A swinging arm lifts 300 mm wafers, some only 0.1 mm thick, by a porous ceramic disc of 270 × 4 mm, and this holder backs that disc, which is glued into it, and feeds it with vacuum at 80 kPa below atmosphere. Measured up from the wafer's face on the pad's axis, the holder hangs from a carrier whose top is at 50 mm, by three M5 shoulder screws with 30 mm shoulders on an 80 mm circle; a spring 20 mm across presses on its middle from a seat at 38 mm, a boss 30 mm across at 26 mm stops it when it rises, and an M5 hose elbow stands 62 mm off the axis, a quarter turn anticlockwise from one of the screws as seen from above. Pad and spring together lay about 40 N on the wafer, so the holder may weigh 2.5 kg at most; it gets wet, and 60 are needed a year.

Flatness under vacuum comes first. Over the 270 mm disc 80 kPa makes 4.6 kN, which presses the thin ceramic against the holder. So the floor of the 4 mm recess is mostly land, cut only by four ring grooves 3 mm wide and 1 mm deep, joined by a cross. They spread the vacuum from one 3.5 mm hole, which meets the second ring right under the elbow.

The holder is 290 mm across, 5 mm inside the wafer's edge all round. It is 20 mm high in the middle, where the shoulder screws need blind M5 threads, and tapers from 150 mm diameter to 8 mm at the rim. In 6061 aluminium that comes to about 2.1 kg. A shallow 21 mm recess keeps the spring central, and the flat round it meets the stop after 6 mm of rise.

The shape is turned, the grooves are milled, and anodising protects it from water.

The part in FreeCAD (millimetres):

```python
"""Pad holder."""

import math
import FreeCAD as App
import Part
from FreeCAD import Vector

Z = Vector(0, 0, 1)
EDGE = 0.5


def on_circle(d, count, z, start=0):
    angles = [math.radians(start + 360 * k / count) for k in range(count)]
    return [Vector(d / 2 * math.cos(a), d / 2 * math.sin(a), z) for a in angles]


def drill(shape, spots, d, depth):
    """Drills down from spots."""
    for p in spots:
        shape = shape.cut(Part.makeCylinder(d / 2, depth, p, -Z))
    return shape


# Push-in fitting: thread diameter, pitch and length
ELBOW_D, ELBOW_PITCH, ELBOW_LONG = 5, 0.8, 4
ELBOW_DEEP = ELBOW_LONG + 2 + math.ceil(1.5 * ELBOW_PITCH)

PAD_D, PAD_T, PAD_POROUS, PAD_POROUS_T = 290, 20, 270, 4
# M5 guide screws
GUIDE_D, GUIDE_PITCH, GUIDE_LENGTH = 5, 0.8, 9.5
PAD_GUIDES = on_circle(80, 3, PAD_T, 90)
SPRING_D = 20
SPRING_Z = PAD_T - 2
PAD_PORT_AT = Vector(-62, 0, PAD_T)


def vacuum_grooves(shape, rings, z0, z1):
    """Rings, joined by a cross. The lands between them carry what the vacuum draws on."""
    base, high = Vector(0, 0, z0), z1 - z0
    for d in rings:
        outer = Part.makeCylinder((d + 3) / 2, high, base)
        inner = Part.makeCylinder((d - 3) / 2, high, base)
        shape = shape.cut(outer.cut(inner))
    length, w = rings[-1] + 1, 3.2
    for angle in (-45, 45):
        groove = Part.makeBox(length, w, high, Vector(-length / 2, -w / 2, z0))
        shape = shape.cut(groove.rotated(Vector(0, 0, 0), Z, angle))
    return shape.removeSplitter()


r, seat = PAD_POROUS / 2, SPRING_D / 2 + 0.5
section = [
    (0, PAD_POROUS_T),
    (r + 0.1, PAD_POROUS_T),
    (r + 0.1, 0),
    (PAD_D / 2 - EDGE, 0),
    (PAD_D / 2, EDGE),
    (PAD_D / 2, 8),
    (75, PAD_T),
    (seat, PAD_T),
    (seat, SPRING_Z),
    (0, SPRING_Z),
]
points = [Vector(x, 0, z) for x, z in section]
profile = Part.Face(Part.makePolygon(points + points[:1]))
pad = profile.revolve(Vector(0, 0, 0), Z, 360)

pad = vacuum_grooves(pad, (56, -2 * PAD_PORT_AT.x, 188, 250), PAD_POROUS_T, PAD_POROUS_T + 1)
pad = drill(pad, [PAD_PORT_AT], ELBOW_D, ELBOW_DEEP)
pad = drill(pad, [PAD_PORT_AT], 3.5, PAD_T)
pad = drill(pad, PAD_GUIDES, GUIDE_D, GUIDE_LENGTH + 3 * GUIDE_PITCH)

result = pad.removeSplitter()
Part.show(result)
```
